This cam turns steady rotation into twelve steps of a dial and locks the dial between them.

- Dial axis: square to the camshaft, 155.6 mm away. Twelve radial rollers level with the shaft, 25.4 x 15.9 mm with 0.5 mm chamfers, are centred on a 228.6 mm circle.
- Each turn: 270° moves the dial 30° by a modified sine law, right-handed; 90° holds it without play.
- Shaft: 42 mm, key 12 x 8 x 50 mm, pointing away from the dial at mid-dwell. Nuts clamp both ends; their threads begin 57 mm from the middle.
- It goes in through a 110 mm bore.
- Peak load: 873 N m on the dial, 7.7 kN on one roller, at 58 rpm, in oil; 12.2 kN if power fails.
- The aluminium housing can widen the centres by 0.06 mm as it warms.
- The shop has five-axis milling and ordinary grinding, but cannot grind a curved track.
- 300 a year.

Radial rollers straddling a tapered rib can be wedged free of play, so this is a globoidal cam. The flanks are generated for centres 0.06 mm wider than cold, with 0.01 mm of preload. Cold, the dwell rib wedges by 0.01 + 0.06 x sin 15° = 0.026 mm.

Contact decides the steel: 0.418 x √(7,700 x 206,000 / (14.75 x 12.7)) = 1,220 MPa. Nitrided 31CrMoV9 bears 1,250 to 1,450 MPa lastingly, and 1,620 for the rare power cut, which brings an estimated 1,540.

The tracks are milled from the ground bore. Only the dwell flanks, which place the dial, run straight enough to be ground after nitriding; the moving flanks are polished.

A diameter of 108 mm passes the bore with 1 mm all round. At 120 mm long, the cam still reaches rollers 30° off centre, 57 mm out. The groove floor lies 3.75 mm beyond the rollers, so its 4 mm corners clear their treads. The idle flank is relieved 0.8 mm, so each roller rolls on one side at a time.

The model, in FreeCAD:

```python
"""Cam."""

import math
import FreeCAD as App
import Part
from FreeCAD import Vector

CENTRES = 155.6  # dial to camshaft
KEYWAY_CORNER = 0.5
STOPS, MOTION = 12, 270
STEP, DWELL = 360 // STOPS, 360 - MOTION
ROLLER_D = 25.4
CAM_D, CAM_L, CAM_BORE = 108, 120, 42
CREST_R, ROOT_R, ROOT_CORNER = 107, 126, 4  # rib's crest and groove's floor, from the dial's axis; the cutter's corners begin beyond the roller's tread
PRELOAD, WARM_CENTRES = 0.01, CENTRES + 0.06
RELIEF = 0.8  # behind a roller, so that it rolls on one flank only
CROSSOVER = 3  # within so many degrees of the line of centres a roller changes flanks, while its two neighbours carry
FLARE_FROM = 6  # degrees off that line from which the idle flank leans away: the rib can wedge, and the dial lifts out in dwell
ENTRY, ENTRY_RELIEF = (STEP + CROSSOVER, 38), 0.3  # between these angles the flanks fall back, so that a roller enters and leaves without a blow
RIB_END, RIB_TRIM = 45, (16, 8)  # degrees from the keyway at which the outer ribs run out, and the cutter and depth that blunt them
CAM_KEY = (12, 8, 50)  # DIN 6885 A
CAM_KEYWAY_R = CAM_BORE / 2 + 3.3
X, Y, Z = Vector(1, 0, 0), Vector(0, 1, 0), Vector(0, 0, 1)


def polar(r, angle):
    return r * math.cos(math.radians(angle)), r * math.sin(math.radians(angle))


def keyway(roof, z0, z1, width, corner):
    """A keyway on the +x side of a bore along z."""
    slot = Part.makeBox(roof, width, z1 - z0, Vector(0, -width / 2, z0))
    corners = [e for e in slot.Edges if e.BoundBox.ZLength > (z1 - z0) / 2 and e.CenterOfMass.x > roof / 2]
    return slot.makeFillet(corner, corners)


RIB_ENDS = [Vector(*polar(CAM_D / 2, -RIB_END), CAM_L / 2 - RIB_TRIM[1]), Vector(*polar(CAM_D / 2, RIB_END), -CAM_L / 2)]


def dial_turn(cam):
    """Modified sine law: the dial's angle, and its rate, at a cam angle from mid-dwell."""
    steps, rest = divmod(cam - DWELL / 2, 360)
    u = min(rest / MOTION, 1)
    if 1 / 8 < u < 7 / 8:
        phase = math.pi / 3 * (1 + 4 * u)
        rise, rate = 2 + math.pi * u - 9 / 4 * math.sin(phase), 1 - 3 * math.cos(phase)
    else:
        phase = 4 * math.pi * u
        rise, rate = 4 * round(u) + math.pi * u - math.sin(phase) / 4, 1 - math.cos(phase)
    return STEP * (steps + rise / (4 + math.pi)), STEP / MOTION * math.pi * rate / (4 + math.pi)


def ramp(angle, start, end):
    """Rises smoothly from 0 at start to 1 at end."""
    return math.sin(min(max((angle - start) / (end - start), 0), 1) * math.pi / 2) ** 2


def flank_point(cam, r, side, inward=0):
    """Where a roller touches the cam, r from the dial's axis, or a point inward of that in the groove. It enters one and a half steps before the line of centres."""
    turn, rate = dial_turn(cam)
    angle = turn - 1.5 * STEP
    along = App.Rotation(Y, -angle).multVec(X)
    relief = RELIEF * ramp(side * angle, -CROSSOVER, CROSSOVER) + (ROOT_R - r) * math.tan(math.radians(STEP / 2)) * ramp(side * angle, FLARE_FROM, STEP / 2)
    relief += ENTRY_RELIEF * ramp(abs(angle), *ENTRY)
    pressure = math.atan2(r * rate, CENTRES - r * along.x)
    normal = App.Rotation(Y, -90).multVec(along) * math.cos(pressure) + Y * math.sin(pressure)
    point = along * r + normal * (side * (ROLLER_D / 2 - PRELOAD + relief - inward)) - X * WARM_CENTRES
    return App.Rotation(Z, cam).multVec(point)


def flank(points):
    curve = Part.BSplineCurve()
    curve.interpolate(Points=points, Parameters=[float(i) for i in range(len(points))])
    return curve.toShape()


def groove_section(ahead, behind, *floor):
    """Two flanks, each from the mouth down to the floor."""
    return Part.Wire([flank(ahead), *floor, flank(behind[::-1]), Part.LineSegment(behind[0], ahead[0]).toShape()])


def cam_groove(start, length):
    """The room that a roller sweeps during one motion or one dwell."""
    sections, foot, arc = [], ROOT_R - ROOT_CORNER, [polar(ROOT_CORNER, angle) for angle in (0, 45, 90)]
    for cam in range(start, start + length + 1, 5):
        ahead, behind = ([flank_point(cam, foot - height, side) for height in range(24, -1, -4)] for side in (1, -1))
        near, far = ([flank_point(cam, foot + down, side, ROOT_CORNER - out) for out, down in arc] for side in (1, -1))
        sections.append(groove_section(ahead, behind, Part.Arc(*near).toShape(), Part.LineSegment(near[-1], far[-1]).toShape(), Part.Arc(*far[::-1]).toShape()))
    return Part.makeLoft(sections, True, False, False, 8)


def cam_blank():
    r0, r1, h, c = CAM_BORE / 2, CAM_D / 2, CAM_L / 2, 1
    crest = math.sqrt(CREST_R ** 2 - (CENTRES - r1) ** 2)
    sides = Part.makePolygon([Vector(x, 0, z) for x, z in (
        (r1, crest), (r1, h - c), (r1 - c, h), (r0 + c, h), (r0, h - c),
        (r0, c - h), (r0 + c, -h), (r1 - c, -h), (r1, c - h), (r1, -crest),
    )])
    waist = Part.Arc(Vector(r1, 0, -crest), Vector(CENTRES - CREST_R, 0, 0), Vector(r1, 0, crest)).toShape()
    outline = Part.Face(Part.Wire([*sides.Edges, waist]))
    blank = outline.revolve(Vector(0, 0, 0), Z, 360)
    return blank.cut(keyway(CAM_KEYWAY_R, -CAM_L / 2, CAM_L / 2, CAM_KEY[0], KEYWAY_CORNER))


# 873 N m press a flank with 1220 MPa, most sharply 0.2 under it; nitriding steel with a skin of 0.6 bears 1250 to 1450 for good (ISO 6336-5)
# the dwell flanks, which place and lock the dial, are ground after nitriding
# the moving flanks are milled, nitrided and polished, where a cam grinder would finish them too
cam = cam_blank()
for turn in range(3):
    if turn:
        cam = cam.cut(cam_groove(360 * turn - DWELL // 2, DWELL))
    cam = cam.cut(cam_groove(360 * turn + DWELL // 2, MOTION))
for place in RIB_ENDS:
    cam = cam.cut(Part.makeCylinder(RIB_TRIM[0] / 2, RIB_TRIM[1], place))

result = cam.removeSplitter()
Part.show(result)
```
